For a giant glowing eye we need the coloured iris. It lies on a flat translucent face, lit from behind, in a round step of 239 mm.

In the middle of that face sits an opaque black pupil disc of 120 mm, flush with the step's floor. It must show as a pupil about half as wide as the visible iris, with a crisp edge and no light leaking round it. A clear dome with a 237 mm flange goes on top, and a rim then hides everything outside 226 mm. The dome and the iris are glued down. Together, iris and flange may take up to 2 mm of the step's depth.

There is no load. Indoors, up to 35 °C plus some warmth from the lamp; 1,000 a year.

A flat, unloaded piece that has to glow is best cut from film. I take translucent blue polycarbonate, 0.5 mm thick: it lies flat, stands the lamp's warmth, and a steel-rule die cuts it in one stroke.

The outside is 237 mm, the same as the dome's flange. That leaves 1 mm all round in the step, so it drops in and is still centred well enough. The flange covers its edge.

With the lamp off, the 110 mm hole makes the pupil's visible outline, 49 % of the 226 mm iris. It overlaps the black disc by 5 mm all round. Even with the film fully to one side, no light slips between them.

With the lamp on, the overlap gets no light from behind and looks dark too. The pupil then reaches out to the disc's 120 mm, 53 % of the iris, which is still about half. Its edge is now the disc's, so the disc must be cut as cleanly as the film.

CAD program (CadQuery, mm):

```python
"""Iris."""

import cadquery as cq

PUPIL_R = 55
FILM = 0.5
DOME_FLANGE_R = 118.5

result = cq.Workplane("XY").circle(DOME_FLANGE_R).circle(PUPIL_R).extrude(FILM)
```
